A powered lifting suit hangs on its wearer's back and needs something to hold its frame to his waist. The waist measures 910 to 960 mm over work clothes. The frame offers two M5 bolts, 80 mm apart on a level line, centred on the spine. In front, on the middle line, sits a cam buckle for 50 mm webbing, 44 mm long. It grips one end for good, and the other end runs through it and is pulled tight by hand.

When one hip drive lifts a leg at its peak of 63 N m, the frame tips forward against his back and pulls at the waist; allow for 800 N. It gets sweaty and dusty. Two a year.

800 N shared by two sides is 400 N in each, which is 5.3 MPa on webbing 50 × 1.5 mm. Strength therefore doesn't decide the width; the buckle does. The holes are the weak spot. Each bolt passes 400 N into the strip, and on a 5 mm shank through 1.5 mm of webbing that is 53 MPa, on yarns that the hole has cut. So the webbing is polyester, with holes and ends cut hot to melt the weave shut, and a 15 mm washer goes under each bolt head. Pull a bolted offcut to 800 N before the belt is worn.

One strip of woven webbing, cut to length, does the job without a seam.

I make it about 1,108 mm long with two 5.5 mm holes, 40 mm either side of the spine. The holes are not in the middle of the strip. The fast side is 458 mm long and ends 8 mm past the buckle's centre, so the buckle holds 30 mm of it. The free side is 650 mm long.

Drawn up, the girth is 896 mm, and 195 mm of tail lies beyond the buckle's centre on top of the fast side. Let out to 980 mm, the tail still shows about 89 mm beyond the buckle. The hand that pulls it tight sets the length of the free side. With 570 mm it would reach round the wearer, but at his 960 mm only 28 mm of tail would be left beyond the buckle, too little to pull. With 650 mm there are 109 mm. The corners are rounded by 3 mm.

The model, in build123d:

```python
"""Belt."""

import math
from build123d import *

M5_CLEAR = 5.5
WEBBING_T = 1.5
BELT_Z = 140
BELT_W = 50
BELT_BOLTS = [(x, BELT_Z) for x in (-40, 40)]


def k_factor(radius, thickness):
    return 0.38 if radius <= thickness else 0.43 if radius <= 3 * thickness else 0.5


def flat_length(path, thickness):
    """The developed length of a path of flats and (angle, inner radius) bends."""
    return sum(math.radians(s[0]) * (s[1] + k_factor(s[1], thickness) * thickness) if isinstance(s, tuple) else s for s in path)


def folded(blank, thickness, ahead, behind=()):
    """A blank folded up along two paths that start at its origin, ahead toward +x and behind toward -x."""
    parts = []
    for turn, path in ((0, ahead), (180, behind)):
        place, flat, x = Rot(0, 0, turn), Rot(0, 0, -turn) * blank.face(), 0
        for step in path:
            length = flat_length([step], thickness)
            strip = (Pos(-x, 0) * flat & Pos(length / 2, 0) * Face.make_rect(length, 1000)).faces()[0]
            if isinstance(step, tuple):
                box, centre = strip.bounding_box(), step[1] + thickness
                cut = Face(Wire.make_polygon([(0, box.min.Y, 0), (0, box.max.Y, 0), (0, box.max.Y, thickness), (0, box.min.Y, thickness)]))
                parts.append(place * Solid.revolve(cut, step[0], Axis((0, 0, centre), (0, -1, 0))))
                place = place * Pos(0, 0, centre) * Rot(0, -step[0], 0) * Pos(0, 0, -centre)
            else:
                parts.append(place * Solid.extrude(strip, (0, 0, thickness)))
                place = place * Pos(length, 0, 0)
            x += length
    with BuildPart() as part:
        add(parts)
    return part.part


BELT_R, BELT_FLAT, BELT_LAP = 112, 48, 3  # a girth of 896; let out to 960, it leaves 109 of tail to pull


def belt_layout():
    """One end is fast in the buckle; the other runs through it, and lies on the first."""
    fast, free = [BELT_FLAT, (180, BELT_R), BELT_FLAT + 8], [BELT_FLAT, (180, BELT_R + BELT_LAP / 2), 2 * BELT_FLAT, (70, BELT_R + BELT_LAP), 6]
    ahead, behind = flat_length(fast, WEBBING_T), flat_length(free, WEBBING_T)
    with BuildSketch() as blank:
        with Locations(((ahead - behind) / 2, 0)):
            RectangleRounded(ahead + behind, BELT_W, 3)
        with Locations(*[(x, 0) for x, _ in BELT_BOLTS]):
            Circle(M5_CLEAR / 2, mode=Mode.SUBTRACT)
    return blank.sketch, WEBBING_T, fast, free


result = folded(*belt_layout())
```
